When a robot's elbow folds too far, its round aluminium neck, about 100 mm across, comes down on the lower arm. Something must take that load without marking either piece.

The seat is flat, with two M4 threads 30 mm apart. From the point midway between them, X runs along the arm toward the elbow. Contact must come 17 mm above the seat, between X = 17 and 31. There is room from X = −40 to +35, and 30 mm to each side. The neck's underside lands at a slope of about 13° to the seat, lower toward the elbow, so it meets X = 31 first.

The elbow's peak torque of 178 N m acts on a lever of 141 mm, so the load is about 1.3 kN, pressing down. A runaway at the elbow's full speed, 410° a second, strikes harder: 8 kg at the tool flange, 0.51 m from the elbow's axis, carries about 53 J, and the forearm, the spinning motor and the drive's own push add to that. Contact is rare. Coolant spray reaches it all the time. We need 1,200 a year, and fitters should be able to change it with a hex key.

The drive's load is nearly all compression, with about 0.3 kN along the seat from the neck's slope, so a solid block of hard nitrile, 90 Shore A, can take it, and it stands coolant. I mould it, since it has a slope and sunk screw holes.

From the side it is a wedge. Its crest is 17 mm high from X = 17 to 31, where the neck lands. From there it slopes down to 3 mm at X = −30. The long toe gives the screws a place clear of the contact, so the neck can't strike their heads.

The pad is 50 mm wide, to give the round neck a broad bed. Over the whole crest, 1.3 kN on 14 × 50 mm would be 1.9 MPa; the round, sloping neck touches less than that and presses hardest at X = 31, so the real pressure is higher and is to be tested.

The blow of a runaway is not covered yet. 1.3 kN over the pad's whole 17 mm would take up only 22 J, less than half of the payload's 53 J alone, so the force must rise well above 1.3 kN. Before the mould is ordered, a sample pad must stop the elbow at full speed with 8 kg on the flange, and leave the neck and the arm unmarked.

The two screw heads sit on 5 mm of rubber, about 5 mm below the slope. The edges that run across the pad are rounded to 1 mm.

The model, in OpenSCAD:

```openscad
// Fold pad.

$fn = 96;

PAD_EDGE = 1;  // radius of a rubber pad's edges
CLEAR_M4 = 4.5;

FOLD_PAD_WIDTH = 50;
FOLD_PAD = [[-30, 0], [31, 0], [31, 17], [17, 17], [-30, 3]];
FOLD_PAD_HOLES = [for (y = [-15, 15]) [0, y, 5]];
HOLE_DEPTH = 6;
SPOT = [8.5, 10];  // counterbore above the points: diameter, height


module side() {
    offset(r = PAD_EDGE)
        offset(delta = -PAD_EDGE)
            polygon(FOLD_PAD);
}


module drill() {
    translate([0, 0, -HOLE_DEPTH])
        cylinder(d = CLEAR_M4, h = HOLE_DEPTH + SPOT[1] / 2);
    cylinder(d = SPOT[0], h = SPOT[1]);
}


difference() {
    rotate([90, 0, 0])
        linear_extrude(height = FOLD_PAD_WIDTH, center = true)
            side();
    for (at = FOLD_PAD_HOLES)
        translate(at)
            drill();
}
```
